- Job: joins a robot's cables to two outside connectors, at the rear of its base. It doesn't move, but the cables get pulled.
- Datum: floor level on the base's flat rear wall. Coordinates: out from the wall, sideways, up, in mm.
- Wall: M6 threads at (sideways, up) = (−24, 56), (−24, 146), (24, 146), (24, 104); earth screw M6 at (0, 130), with a serrated washer that cuts through this box's coat, as 400 V runs inside; cable seal for a 44 hole in an 8 wall at (36, 60).
- Motor connector on the side at (66, −47, 92): window 68 × 36, M4 at ±41.5 out and ±16 up.
- Data connector on the other side at (66, 73, 132): 20 hole, M3 at ±10.
- Electronics box behind, 120 out, centred at (13, 101): M4 at ±49.5 and ±65; open to this box.
- Lid on top, at (73, 13, 176): M4 at ±36 out and ±41 sideways.
- Dust and splashes, IP 54.
- 400 a year.

Four faces need flat sealing seats and threads. A folded box would need nuts or welded pads at every one, so I cast it in A356 over one core and mill these and the wall side. Then it is tumbled and powder-coated.

The body is about 130 × 155 mm at the back and 120 mm deep, with 1.5° of draft toward the wall. The side walls are 10.7 mm thick as cast. Milling the motor connector's seat leaves 6.1 to 8.3 mm at its M4 threads, which is enough. All four are drilled and tapped 9 mm deep, which is right through: the 8 mm of the other seats' threads would leave a skin of 0.3 mm at the two nearer the wall. The wall side is 8 mm thick, as the cable seal asks.

The back has a 96 × 112 mm window. It joins this room to the electronics box and also holds the core in the mould. The lid's opening is 72 × 80 mm, large enough to reach the connectors' wires. Its 22 mm corners leave metal for the four lid threads.

CAD program (CadQuery, mm):

```python
"""Terminal box. The origin lies on the floor in the middle of the base, 162 mm inside the rear wall's face.
x points into the base, so the brief's distance out from the wall is -162 - x; y is sideways and z is up."""

import cadquery as cq

TAP_M3, TAP_M4 = 3, 4
CLEARANCE = {6: 6.6}
STOCK = 3  # on cast faces that are machined

FOOT = 324
WALL_X = -FOOT / 2
WALL_Y = (-70, 96)
BOX_SIZE, BOX_WALL, BOX_Z = 120, 8, (26, 176)  # depth, and width over the connectors' seats; wall; the lid's seat is at 176, and 26 only sets the middle height
BOX_SKIN, BOX_ROOM, BOX_DRAFT, BOX_EDGE = (130, 160, 18), (108, 140, 10), 1.5, 4  # at the back: width, height and corner
BOX_BACK_X = WALL_X - BOX_SIZE
MIDDLE_Y, MIDDLE_Z = sum(WALL_Y) / 2, sum(BOX_Z) / 2
BOX_TAPS = [(-24, 56), (-24, 146), (24, 146), (24, 104)]
CABLE_ENTRY = (WALL_X, 36, 60)
BASE_EARTH = (0, 130)  # its screw bonds the terminal box too
BOX_WINDOW = (112, 96, 11)  # height, width and corner
LID_SEAT = (-235, MIDDLE_Y, BOX_Z[1])
LID_SCREWS = (36, 41)
LID_ROOM = (72, 80, 22)
MOTOR_SOCKET_SEAT = (-228, MIDDLE_Y - BOX_SIZE / 2, 92)  # size 10 B bulkhead housing
DATA_SOCKET_SEAT = (-228, MIDDLE_Y + BOX_SIZE / 2, 132)  # M23 flange socket
MOTOR_SOCKET_HOLES = (41.5, 16)
DATA_SOCKET_HOLES = 10
RESOLVER_BOX_SCREWS = (49.5, 65)
SPOT_FACE = 5


def rounded(width, height, corner):
    return cq.Sketch().rect(width, height).vertices().fillet(corner)


def cushion(x, size, height, edge):
    """A drafted block of (length, width, corner) that stands on the plane, with its far edge rounded."""
    return (
        cq.Workplane("YZ", origin=(x, MIDDLE_Y, MIDDLE_Z))
        .placeSketch(rounded(*size))
        .extrude(height, taper=BOX_DRAFT)
        .faces(">X")
        .edges()
        .fillet(edge)
    )


def terminal_box_skin():
    return cushion(BOX_BACK_X - STOCK, BOX_SKIN, BOX_SIZE + 2 * STOCK, BOX_EDGE + STOCK)


def terminal_box_core():
    """The room inside, and the window to the electronics box."""
    flange = BOX_BACK_X + BOX_WALL
    room = cushion(flange, BOX_ROOM, BOX_SIZE - 2 * BOX_WALL, BOX_EDGE - 1)
    window = (
        cq.Workplane("ZY", origin=(flange, MIDDLE_Y, MIDDLE_Z))
        .placeSketch(rounded(*BOX_WINDOW))
        .extrude(70, taper=BOX_DRAFT)
    )
    return room.union(window)


# The back, the wall face and the lid's seat are milled flat
milled = cq.Workplane("XY", origin=(WALL_X - BOX_SIZE / 2, MIDDLE_Y, BOX_Z[1] - 220)).box(
    BOX_SIZE, 200, 220, centered=(True, True, False)
)
box = terminal_box_skin().intersect(milled).cut(terminal_box_core())

# Screws to the base, and the cable entry
box = (
    box.copyWorkplane(cq.Workplane("YZ", origin=(WALL_X, 0, 0)))
    .pushPoints([*BOX_TAPS, BASE_EARTH])
    .hole(CLEARANCE[6], BOX_WALL)
    .copyWorkplane(cq.Workplane("YZ", origin=CABLE_ENTRY))
    .cskHole(44, 45, 90, BOX_WALL + 0.5)
)

# Lid opening and its screws
lid = cq.Workplane("XY", origin=LID_SEAT)
box = (
    box.copyWorkplane(lid)
    .placeSketch(rounded(*LID_ROOM))
    .cutBlind(-(BOX_WALL + 1))
    .copyWorkplane(lid)
    .rect(2 * LID_SCREWS[0], 2 * LID_SCREWS[1], forConstruction=True)
    .vertices()
    .hole(TAP_M4, BOX_WALL)
)

# Screws of the resolver box
box = (
    box.copyWorkplane(cq.Workplane("ZY", origin=(BOX_BACK_X, MIDDLE_Y, MIDDLE_Z)))
    .rect(2 * RESOLVER_BOX_SCREWS[1], 2 * RESOLVER_BOX_SCREWS[0], forConstruction=True)
    .vertices()
    .hole(TAP_M4, BOX_WALL)
)

# Motor socket
motor_socket = cq.Workplane("XZ", origin=MOTOR_SOCKET_SEAT)
box = (
    box.copyWorkplane(motor_socket)
    .placeSketch(rounded(101, 60, 9))
    .cutBlind(6)
    .copyWorkplane(motor_socket)
    .placeSketch(rounded(68, 36, 4))
    .cutBlind(-(BOX_WALL + 1))
    .copyWorkplane(motor_socket)
    .rect(2 * MOTOR_SOCKET_HOLES[0], 2 * MOTOR_SOCKET_HOLES[1], forConstruction=True)
    .vertices()
    .hole(TAP_M4, BOX_WALL + 1)  # the draft leaves up to 8.3 of metal here
)

# Data socket
data_socket = cq.Workplane("ZX", origin=DATA_SOCKET_SEAT)
box = (
    box.copyWorkplane(data_socket.workplane(offset=SPOT_FACE))
    .cboreHole(20, 40, SPOT_FACE, SPOT_FACE + BOX_WALL)
    .copyWorkplane(data_socket)
    .rect(2 * DATA_SOCKET_HOLES, 2 * DATA_SOCKET_HOLES, forConstruction=True)
    .vertices()
    .hole(TAP_M3, BOX_WALL)
)

result = box
```
